Ten joints in the linkage of an outdoor circuit breaker share one removable pin, so 6000 are needed a year. It has to fit pairs of 6.35 mm plates that stand 16.28 mm apart, and forks 28.6 mm wide overall, all with 12 mm holes; between them turns a PTFE-lined bush of 12 mm bore or, at the cam roller, a row of needles 12 mm wide that run directly on the pin. The roller loads it most, as the contacts touch, with 340 N m on a 90 mm arm, or 3780 N, over 10,000 operations; rain reaches some of the joints, the plates' ends are at least 24 mm wide, and at the tightest joint the pin has 41.8 mm of room along its axis.

Needles run on this pin at one joint, so its surface must be hard and round. It is turned from 16MnCr5, case-hardened and ground to 11.95 mm, which leaves 0.05 mm in the 12 mm holes. A small relief under the head lets the grinding wheel reach the shoulder. Nickel protects it from rain.

An 18 mm head stops one end, and a groove for a 9 mm retaining clip the other, so a fitter can take the joint apart. Both stay within the 24 mm plate ends. The grip is 29.18 mm: 0.2 mm of play over the plates and 0.6 over the forks, so one length serves all ten joints. Overall it is 35.7 mm long and fits the tightest place.

At the roller, bending is 1890 N x (11.3 - 3) mm = 16 N m, or about 94 MPa. Strength isn't the limit; the needles' track is.

The part in OpenSCAD (millimetres):

```openscad
// Link pin.

$fn = 96;

PLATE_6 = 6.35;
PLATE_16 = 15.88;
RUN = 0.05;
EDGE = 0.5;  // chamfer of a machined edge
CRANK_T = PLATE_16;
PIN_D = 12;
PIN_HEAD = 18;
PIN_HEAD_H = 3;
PIN_TAIL = 3.5;
CLIP_GROOVE = 9;
CLIP_T = 1.1;
UNDERCUT = 1;  // round relief where a ground journal meets its shoulder
FORK = CRANK_T + 0.4;
PIN_GRIP = FORK + 2 * PLATE_6 + 0.2;

// Half-round relief in a journal of diameter d, from the shoulder upwards.
function undercut(d, shoulder) = [
    for (i = [0 : $fn / 2])
        let (a = 270 - i * 360 / $fn)
        [d / 2 + UNDERCUT / 2 * cos(a), shoulder + UNDERCUT / 2 * (1 + sin(a))]
];

// The end of a 12 pin, with its groove for a DIN 6799 clip.
function clip_end(grip) =
    let (r = (PIN_D - RUN) / 2, root = CLIP_GROOVE / 2, past = grip + CLIP_T + 0.05)
    [
        [r, grip], [root, grip], [root, past], [r, past],
        [r, grip + PIN_TAIL - 0.8], [r - 0.5, grip + PIN_TAIL], [0, grip + PIN_TAIL]
    ];

module pin(grip) {
    rotate_extrude()
        polygon([
            [0, -PIN_HEAD_H],
            [PIN_HEAD / 2 - EDGE, -PIN_HEAD_H],
            [PIN_HEAD / 2, EDGE - PIN_HEAD_H],
            [PIN_HEAD / 2, 0],
            each undercut(PIN_D - RUN, 0),
            each clip_end(grip)
        ]);
}

pin(PIN_GRIP);
```
